- Inside a hydraulic rock drill, this valve connects the room behind the hammer piston to supply or return, about 67 times a second.
- Datum: the rear end of its 28 mm bore; forward is plus.
- Behind 0 lies the supply chamber, always at 220 bar.
- The piston's port opens into the bore from 3 to 23. A return groove, 36 across, runs from 28 to 48.
- The bore ends at 70 in a stop, with a 16 mm pilot hole. Pilot pressure there is 220 bar or nil.
- A bronze cap with a 20 mm blind bore guides the rear end, from −20 to its floor at −42.
- Pilot pressure must drive it back 5; without it, supply pressure must bring it forward again.
- The cap's floor must not trap oil.
- Clean oil, two in a rig, 60 a year.

The stops are 112 apart, so a stroke of 5 makes the spool 107 long. It is turned from 16MnCr5, case-hardened and ground, since it slides and strikes its stops all day. It runs with 0.03 of play.

Two 28 mm lands stand either side of a 16 mm waist that always faces the piston's port. Forward, the rear land covers the supply edge by 1 and the return groove is open by 4. Back, the figures swap. At each end the overlap of 1 keeps supply from blowing straight to return. On the way it does blow through: supply opens after 1 and return shuts only after 4, so both stand open over 3 of the 5. That costs oil twice a blow, which the pump must make up, but it never shuts in the moving piston's oil.

A 20 mm tail makes it return without a spring. Supply acts on the shoulder, 302 mm², and pushes forward with 6.6 kN. Pilot pressure on the full front face, 616 mm², beats that by 6.9 kN. While the face rests on its stop, the 16 mm hole alone gives only 4.4 kN, 2.2 short of the supply's push, so with a plain face the start would rely on oil creeping in behind it. The front face therefore has two crossed slots, 4 wide and 1 deep, from edge to edge. They lead pilot oil out to the chamfered rim; hole, slots and rim make 366 mm² and give 8.1 kN. The start is still to be tested. Once it moves, both ways are nearly equal.

An 8 mm bore from the tail meets a 6 mm cross hole that stays within the return groove at both ends of the stroke. It drains the cap. Radii of 2 at the waist ease the notches.

The model, in build123d:

```python
"""Spool valve, drawn against its front stop. Z runs forward, and the rear end of the 28 mm bore lies at z = 180."""

import math
from build123d import *

LEAD_IN = 1
PISTON_FILLET = 0.8
WAIST_FILLET = 2
SPOOL_D = 28
SPOOL_TAIL = 20
SPOOL_WAIST = 16
SPOOL_PLAY = 0.03
SPOOL_VENT = 222
SPOOL_STEPS = (143, 170, 181, 212, 250)  # forward: tail, supply land, waist, return land and pilot face
VENT_D = 6
SLOT_WIDTH, SLOT_DEPTH = 4, 1  # across the pilot face
CUT = Mode.SUBTRACT


def across(axis, start, end):
    """The sketch plane of a feature that runs from start to end along the axis."""
    return {"X": Plane.YZ.offset(start), "Y": Plane.XZ.offset(-end), "Z": Plane.XY.offset(start)}[axis]


def wrap(*circles):
    """The outline that runs anticlockwise round corners (u, v) and circles (u, v, r); a negative radius is a hollow."""
    circles = [(Vector(c[0], c[1]), c[2] if len(c) > 2 else 0) for c in circles]
    runs = []
    for (a, ra), (b, rb) in zip(circles, circles[1:] + circles[:1]):
        out = (b - a).normalized().rotate(Axis.Z, -math.degrees(math.acos((ra - rb) / (b - a).length)))
        runs.append((a + out * ra, b + out * rb))
    with BuildSketch() as sketch:
        with BuildLine():
            for (start, end), (following, _) in zip(runs, runs[1:] + runs[:1]):
                Line(start, end)
                if (following - end).length > 1e-6:
                    TangentArc(end, following, tangent=end - start)
        make_face()
    return sketch.sketch


def outline(points, r=0):
    """A polygon whose corners (u, v) are rounded by r, or (u, v, radius) by their own radius."""
    if sum(a[0] * b[1] - a[1] * b[0] for a, b in zip(points, [*points[1:], points[0]])) < 0:
        points = points[::-1]
    circles = []
    for before, corner, after in zip([points[-1], *points], points, [*points[1:], points[0]]):
        here, radius = Vector(*corner[:2]), corner[2] if len(corner) > 2 else r
        a, b = (Vector(*before[:2]) - here).normalized(), (Vector(*after[:2]) - here).normalized()
        centre = here + (a + b) * (radius / a.cross(b).length)
        circles.append((centre.X, centre.Y, math.copysign(radius, b.cross(a).Z)))
    return wrap(*circles)


def slab(sketch, start, end, axis="Z", mode=Mode.ADD, at=((0, 0),)):
    """Extrudes a sketch, or a pattern of it."""
    plane = across(axis, start, end)
    extrude([plane * Pos(*p) * face for p in at for face in sketch.faces()], amount=end - start, dir=plane.z_dir, mode=mode)


def boss(d, start, end, axis="Z", at=((0, 0),), mode=Mode.ADD):
    with BuildSketch() as sketch:
        Circle(d / 2)
    slab(sketch.sketch, start, end, axis, mode, at)


def holes(d, start, end, axis="Z", at=((0, 0),)):
    boss(d, start, end, axis, at, CUT)


def turned(profile, axis="Z", mode=Mode.ADD):
    """Revolves a profile of (radius, place along the axis)."""
    plane, line = {"X": (Plane.YX, Axis.X), "Y": (Plane.XY, Axis.Y), "Z": (Plane.XZ, Axis.Z)}[axis]
    revolve(plane * outline(profile), line, mode=mode)


with BuildPart() as piece:
    tail, land, waist = (SPOOL_TAIL - SPOOL_PLAY) / 2, (SPOOL_D - SPOOL_PLAY) / 2, SPOOL_WAIST / 2
    a, b, c, d, e = SPOOL_STEPS
    turned([(0, a), (tail - LEAD_IN, a), (tail, a + LEAD_IN), (tail, b, PISTON_FILLET), (land, b), (land, c), (waist, c, WAIST_FILLET), (waist, d, WAIST_FILLET), (land, d), (land, e - LEAD_IN), (land - LEAD_IN, e), (0, e)])
    turned([(0, a), (4, a), (4, SPOOL_VENT + VENT_D), (0, SPOOL_VENT + VENT_D + 2.4)], mode=CUT)  # keeps the tail's end at return pressure
    holes(VENT_D, -SPOOL_D, SPOOL_D, "Y", [(0, SPOOL_VENT)])
    for turn in (0, 90):  # crossed slots lead pilot oil out to the rim while the face rests on its stop
        with Locations((0, 0, e)):
            Box(SPOOL_D, SLOT_WIDTH, 2 * SLOT_DEPTH, rotation=(0, 0, turn), mode=CUT)

result = piece.part
```
